Two items stand off the back wall of a plasma chamber, each on a pair of these distance pieces. That makes four a machine, 240 a year.

The aluminium wall's inner face is the datum. The first item is the earthed contact bar, 25 mm wide, with its rear face 30 mm out. It must lie level with a live bar that stands on 30 mm ceramic posts, so all shelves plug in equally deep. Its current, at 13.56 MHz, returns to the wall through these pieces. The second is a 2 mm baffle plate, also 30 mm out, in front of the 40 mm pump port. Its screws are 55 mm to either side of the port's centre, and gas must flow in behind it.

An M6 screw passes through each piece into the wall. Shelves push the bar with an estimated 30 N. Expect oxygen or argon plasma.

One plain sleeve does both jobs, because both items stand at the same 30 mm. It is drilled and parted from 20 mm bar, then faced to length, since the length decides whether the earthed and live sockets lie in one plane.

The material is bare 6061-T6. It conducts, stands the plasma and matches the aluminium wall. Radio-frequency current keeps to the surface, so the outside counts: 20 mm gives a path π x 20 = 63 mm wide, and still fits under the 25 mm bar with 2.5 mm to spare on each side. The end faces have 280 mm² each, a firm seat that keeps the bar from rocking when a shelf is pushed in.

The 6.6 mm bore clears the M6 screw. In front of the pump port the 30 mm gap gives gas a ring of π x 40 x 30 = 3770 mm² to enter by, three times the port's 1257 mm².

CAD program (build123d, mm):

```python
"""Spacer."""

from build123d import *

STANDOFF_L = 30
CLEARANCE = {3: 3.4, 4: 4.5, 5: 5.5, 6: 6.6, 8: 9}  # ISO 273, medium
CUT = Mode.SUBTRACT


def across(axis, level):
    return {"X": Plane.YZ.offset(level), "Y": Plane.XZ.offset(-level), "Z": Plane.XY.offset(level)}[axis]


def prism(sketch, axis, start, end, mode=Mode.ADD):
    extrude(across(axis, min(start, end)) * sketch, amount=abs(end - start), dir=getattr(Axis, axis).direction, mode=mode)


def circles(d, *places):
    with BuildSketch() as sketch:
        with Locations(*(places or [(0, 0)])):
            Circle(d / 2)
    return sketch.sketch


def rod(d, axis, start, end, *places):
    prism(circles(d, *places), axis, start, end)


def bore(d, axis, start, end, *places):
    prism(circles(d, *places), axis, start, end, CUT)


outside = 20
inside = CLEARANCE[6]
length = STANDOFF_L

with BuildPart() as part:
    rod(outside, "Z", 0, length)
    bore(inside, "Z", 0, length)

result = part.part
```
